Fuses and plugs inside a robot's torso are reached through an opening in its flat side wall, 180 wide and 160 high with 15 mm corners. The part that closes it is also the inlet for the cooling air, which a 60 mm fan with a 57 mm mouth draws through the torso. A dust filter mat 10 thick fills the opening and needs to be carried and changed with the part. M5 threads stand behind the 3 mm plastic wall on a rectangle 204 × 130 about the opening's centre. The public can touch this side, so fingers must stay out. Forty a year are needed, painted like the body.

A flat plate is enough here, cut from 3 mm ABS like the wall around it, so paint and wear match. No bend or mould is needed.

It measures 222 × 176 and overlaps the opening by 21 at the sides and 8 above and below. The wide sides hold the four 5.5 mm screw holes. A 15 mm washer under each head then lies fully over the wall, not over the opening. At 1 N m a screw clamps with about 1,000 N, which is 6.5 MPa under the washer.

Air comes in through twenty slots of 66 × 5, in two columns of ten. Together they open 65 cm², against 26 cm² at the fan's mouth, which leaves a margin for the mat's resistance. A finger can't pass 5 mm. The bars between the slots are 8 wide and carry the mat, which is bonded behind them.

CAD program (CadQuery, mm):

```python
"""Service cover."""

import cadquery as cq

SKIN = 3
CLEAR = {3: 3.4, 4: 4.5, 5: 5.5, 6: 6.6}
SERVICE = (180, 160)
SERVICE_BOLTS = (204, 130)


def make_service_cover():
    """Fuses and plugs are reached behind it. Cooling air comes in through its slots and its filter mat."""
    return (
        cq.Workplane("XY")
        .rect(SERVICE_BOLTS[0] + 18, SERVICE[1] + 16)
        .extrude(SKIN)
        .edges("|Z")
        .fillet(12)
        .cut(cq.Workplane("XY").rarray(76, 13, 2, 10).slot2D(66, 5).extrude(SKIN))
        .cut(cq.Workplane("XY").rarray(*SERVICE_BOLTS, 2, 2).circle(CLEAR[5] / 2).extrude(SKIN))
    )


result = make_service_cover()
```
